Please design the service cover for the tail of a street vehicle; 100 a year.

The tail is a formed ABS shell, bowed to a radius of 1,800 mm about an upright axis. From the middle of its opening, which is 440 mm wide and 624 mm high with 20 mm corners:

- M5 nuts sit in the shell at ±236 mm across, and at ±100 and ±300 mm in height. Their flanges hold the cover 2 mm off the shell, over a foam seal 3 mm thick.
- A vent with a 10 mm rim needs a 180 x 80 mm hole, centred 240 mm up.
- Lamps and switches leave 253 mm free to each side, and a camera 346 mm above.

Sun can warm the tail by 40 K. Rain and hands reach the cover, and a mechanic takes it off often.

A sheet of 5052, 1.5 mm thick, is laser-cut flat with all its holes and then rolled to the tail's bow. That needs no mould, and the curve stiffens the sheet along its height.

It laps the opening by 30 mm all round, which covers the seal and the nuts. That makes it 500 x 684 mm with 50 mm corners. It just fits: 3 mm remain to the nearest switch and 4 mm to the camera. As it stands 2 mm off the shell, its outside is rolled to 1,803.5 mm.

The fourteen holes are 6.6 mm for M5 screws, because ABS grows more than aluminium. At the corner screws, 382 mm from the middle, 40 K makes a difference of about 0.9 mm. The holes give 0.8 mm each way, and the thin shell yields the rest. Tight holes would strain the nuts in the plastic.

Six of the holes hold down the top and bottom edges, at 0 and ±118 mm across and ±324 mm in height. Without them, these edges would be free over the 472 mm between the corner screws. A tail 10 K colder than at fitting draws the corner screws in by 0.14 mm on each side, and the bowed sheet would rise by about 1.5 mm in the middle, while the foam is squeezed by only 1 mm.

Above the vent, where the edge is 62 mm wide, a push of 3.4 N lifts a span of 472 mm by 1 mm. The screws are tightened to 2 N m, which clamps with about 2,000 N, so each slides in its hole at about 600 N. The spans next to the middle are pushed by two screws in a row, with up to 1,200 N. As the screws also keep the sheet from tilting, a span of 118 mm rises by only about 0.4 mm at that push, and stays on the foam. Two screws in each edge would leave 160 mm, which could rise by about 2.6 mm. The price is that a mechanic undoes fourteen screws instead of eight.

The shell's designer is asked for six more of the same flanged M5 nuts at these places, and the seal's designer for a 12 mm hole round each.

The vent's hole is cut through near the top. The edges are broken after rolling, since a mechanic grips the sheet by them.

The part in build123d (millimetres):

```python
"""Hatch. Lays bare the fuses, every unit on the rear bulkhead, and their plugs."""

import math
from build123d import *

CUT, KEEP = Mode.SUBTRACT, Mode.INTERSECT
BEAD = 2
BOW_R = 1800
TAIL_Y = 790
HATCH_WAY, HATCH_Z, HATCH_LAP = (440, 624, 20), 944, 30
HATCH_SCREWS = [(x, z) for x in (-236, 236) for z in (-300, -100, 100, 300)]
HATCH_SCREWS += [(x, z) for x in (-118, 0, 118) for z in (-324, 324)]  # these keep the bowed edges on the seal in the cold
LOUVRE = (180, 80, 4)
LOUVRE_UP = 240
CLEAR = {3: 3.2, 4: 4.5, 5: 5.5, 6: 6.6, 8: 9, 10: 11}
SHEET_T = 1.5


def on_bow(reach, x, z):
    """A place on the bow of an end, with z pointing outward."""
    return Pos(0, BOW_R - reach, z) * Rot(0, 0, math.degrees(math.asin(x / BOW_R))) * Pos(0, -BOW_R, 0) * Rot(90, 0, 0)


def hatch_fixings():
    return [on_bow(TAIL_Y, x, HATCH_Z + z) for x, z in HATCH_SCREWS]


def holes_at(places, d):
    """Holes square to a thin wall."""
    return [place * rod(d, -12, 12) for place in places]


def rod(d, start, end, plane=Plane.XY, at=(0, 0)):
    """A round bar along the plane's normal."""
    return Solid.make_cylinder(d / 2, abs(end - start), Plane(plane.from_local_coords((*at, min(start, end))), plane.x_dir, plane.z_dir))


def panel(width, height, radius=0, at=(0, 0)):
    face = Face.make_rect(width, height, Plane((*at, 0)))
    return face.fillet_2d(radius, face.vertices()) if radius else face


def rolled(width, height, thickness, radius, corner):
    """A sheet rolled about y to an outside radius; its apex is the origin, and z points outward."""
    with BuildPart() as sheet:
        with BuildSketch(Plane.XZ), Locations((0, -radius)):
            Circle(radius)
            Circle(radius - thickness, mode=CUT)
        extrude(amount=height, both=True)
        extrude(panel(width, height, corner), 50, both=True, mode=KEEP)
    return sheet.part


rise = BEAD + SHEET_T
apex = (on_bow(TAIL_Y, 0, HATCH_Z) * Pos(0, 0, rise)).inverse()
with BuildPart() as hatch:
    add(rolled(HATCH_WAY[0] + 2 * HATCH_LAP, HATCH_WAY[1] + 2 * HATCH_LAP, SHEET_T, BOW_R + rise, HATCH_WAY[2] + HATCH_LAP))
    extrude(panel(*LOUVRE, (0, LOUVRE_UP)), 20, both=True, mode=CUT)
    add(holes_at([apex * place for place in hatch_fixings()], CLEAR[6]), mode=CUT)

result = hatch.part
```
